- Upper of two plates, 50 mm apart, that tie six arm blocks together in a drone's hub. 100 a year.
- Datum: hub centre. Arms at 30° and every 60° on; flats between them.
- Blocks: M5 threads 91 and 171 mm along each arm, 17.5 mm either side.
- Keys must reach clamp screws 126 and 152 mm along each arm, 28.5 mm to its left, and screws at x ±110, y ±120. A 4 mm upright pin, 99 mm along each arm, and the drift that drives it out must pass too.
- Press-in standoffs, 4.2 mm: 175 mm out on each arm; 88 mm out at 60, 120, 240 and 300°.
- Plugs below reach 69 mm from the centre and need access. Leads rise 122 mm out on the flats. The engine mounts' 25 mm cushions go in from above with this plate in place, 110 mm out at 60, 120, 240 and 300°.
- Surrounding shell: 170 mm to its flats, 184 mm to its arm faces, which are 88 mm wide.
- Each arm carries 250 N upward, 1,015 mm out.

The lift turns each block about the middle of its screws, 131 mm out: 250 × 0.884 = 221 N m. Over the 50 mm between the plates that is 4.4 kN in the plane of this one, about 1.1 kN per M5 screw. A flat sheet takes that well, so I choose 2.28 mm 6061-T6, laser-cut and anodised.

The outline is 168 mm to the flats and 182 mm to the arm faces, which leaves about 2 mm to the shell. A 152 mm opening gives access to the plugs. Leads rise through 44 mm holes on the flats, 119 mm out, which also pass the mounts' cushions with 0.5 mm to spare.

The key holes are 7 mm: the key passes, and the clamps can be tightened with the plate in place. Standoff holes are drilled and reamed after cutting, because a press fit needs a truer hole than the laser leaves. Six 26 mm holes over the tubes take out another 20 g.

The model, in CadQuery:

```python
"""Upper plate, top upward; z = 0 is its underside, 25 mm above the hub's centre."""

import math
import cadquery as cq

ARMS = [30 + 60 * k for k in range(6)]
FLATS = [60 * k for k in range(6)]
CLEAR = {3: 3.4, 4: 4.5, 5: 5.5, 6: 6.6}


def polar(r, angle):
    return (r * math.cos(math.radians(angle)), r * math.sin(math.radians(angle)))


def turned(point, angle):
    c, s = polar(1, angle)
    return (point[0] * c - point[1] * s, point[0] * s + point[1] * c)


def corners(x, y):
    return [(i * x, j * y) for i in (-1, 1) for j in (-1, 1)]


HUB_FLAT, SOCKET_R, SOCKET_HALF = 173, 187, 47
UPPER_T = 2.28
STAYS = corners(110, 120)
KEY_HOLE = 7
STANDOFF_D = 4.2
COVER_SCREWS = [polar(175, a) for a in ARMS]
BLOCK_RIB_Y = 17.5
BLOCK_CLAMPS = [(x, 28.5) for x in (126, 152)]
BLOCK_TAPS = [(x, s * BLOCK_RIB_Y) for x in (91, 171) for s in (-1, 1)]
BLOCK_PIN_X, DRIFT_D = 99, 6  # the pin that clocks an arm, and the holes in the plates for its drift
DRIFT_HOLES = [polar(BLOCK_PIN_X, a) for a in ARMS]
BLOCK_SCREWS, CLAMP_SCREWS = ([turned(p, a) for a in ARMS for p in places] for places in (BLOCK_TAPS, BLOCK_CLAMPS))
TRAY_POSTS = [polar(88, a) for a in (60, 120, 240, 300)]


def star(flat, face, half, outer_r, inner_r, thickness):
    """A hexagon with a socket at each corner."""
    root = (flat - half / 2) / math.cos(math.radians(30))

    def radius(edge):
        return math.hypot(edge.Center().x, edge.Center().y)

    return (
        cq.Workplane("XY")
        .polyline([turned(p, a) for a in ARMS for p in ((root, -half), (face, -half), (face, half), (root, half))])
        .close()
        .extrude(thickness)
        .edges("|Z")
        .filter(lambda e: radius(e) > face)
        .fillet(outer_r)
        .edges("|Z")
        .filter(lambda e: abs(radius(e) - math.hypot(root, half)) < 0.01)
        .fillet(inner_r)
    )


def hub_plate(inset, thickness):
    return star(HUB_FLAT - inset, SOCKET_R - inset, SOCKET_HALF - inset, max(10 - inset, 3), 2.5 + inset, thickness)


result = (
    hub_plate(5, UPPER_T)
    .faces(">Z")
    .workplane(origin=(0, 0, 0))
    .hole(2 * 76)
    .pushPoints(BLOCK_SCREWS)
    .hole(CLEAR[5])
    .pushPoints(CLAMP_SCREWS + STAYS)
    .hole(KEY_HOLE)  # a key reaches the screws below
    .pushPoints(DRIFT_HOLES)
    .hole(DRIFT_D)
    .pushPoints(COVER_SCREWS + TRAY_POSTS)
    .hole(STANDOFF_D)
    .pushPoints([polar(119, a) for a in FLATS])
    .hole(44)
    .pushPoints([polar(128, a) for a in ARMS])
    .hole(26)
)
```
